- One of two side walls that centre a microplate as a carrier draws it onto a table; the plate leaves the same way.
- Datum: centre of the drawn-in plate, at the table's surface; x along its travel, mm.
- Plate: 127.76 x 85.48, underside at z 12. It may arrive 2 mm off to one side. Once in, it may have at most 0.5 play a side.
- Table: 6 thick, M3 threads at x ±46, y 47.05. Its straight edge is at y 51 and ends at x 59.
- The carrier, 66 wide, runs between the two walls.
- Side force: a few newtons at most; plates up to 300 g.
- Wiped with ethanol; 200 a year, both sides alike.

The wall's inner face has to lie just outside the plate's half width of 42.74 mm. A bar 8 mm thick, centred on the threads at y 47.05, puts it at 43.05 and leaves 0.31 mm a side.

Each end flares back by 2 mm over 10 mm, which catches a plate that arrives 2 mm aside and turns it in gently. Both ends are the same, so one part serves left and right. The length of 116 mm stops 1 mm short of the end of the table's straight edge and leaves 96 mm of straight face to square the plate.

At 20 mm high it overlaps the lowest 8 mm of the plate, where the skirt is. Two countersunk M3 screws go down through it, so nothing stands proud beside a plate. It is milled from 6061-T6 and anodised, with 2 mm radii on its upright edges.

CAD program (FreeCAD, mm):

```python
"""Plate guide. Its flared face looks along -y; it centres a plate that the carrier draws in, and aims one that goes out.

The origin is the middle of its underside, at (0, 47.05, 0) from the drawn-in plate's centre at the table's surface.
The opposite guide is the same part, turned 180 degrees about the plate's centre.
"""

import FreeCAD as App
import Part
from FreeCAD import Vector

CLEAR = {2: 2.4, 2.5: 2.9, 3: 3.4, 4: 4.5, 5: 5.5, 6: 6.6}


def pair(x, *ys):
    return [(side * x, y) for side in (-1, 1) for y in ys]


FENCE = (116, 8, 20)
FENCE_FLARE = (10, 2)
FENCE_PITCH = 92


def countersunk(shape, points, z, d):
    sink = 1.12 * d
    for x, y in points:
        shape = shape.cut(Part.makeCone(0, sink, sink, Vector(x, y, z - sink)))
        shape = shape.cut(Part.makeCylinder(CLEAR[d] / 2, z + 1, Vector(x, y, -1)))
    return shape


(x, y), (run, flare) = (FENCE[0] / 2, FENCE[1] / 2), FENCE_FLARE
half = [(x - run, -y), (x, flare - y), (x, y)]
points = half + [(-u, v) for u, v in half[::-1]]
outline = Part.makePolygon([Vector(u, v, 0) for u, v in points + points[:1]])
guide = Part.Face(outline).extrude(Vector(0, 0, FENCE[2]))
guide = guide.makeFillet(2, [e for e in guide.Edges if e.BoundBox.ZLength > FENCE[2] / 2])
guide = countersunk(guide, pair(FENCE_PITCH / 2, 0), FENCE[2], 3)

result = guide
Part.show(result)
```
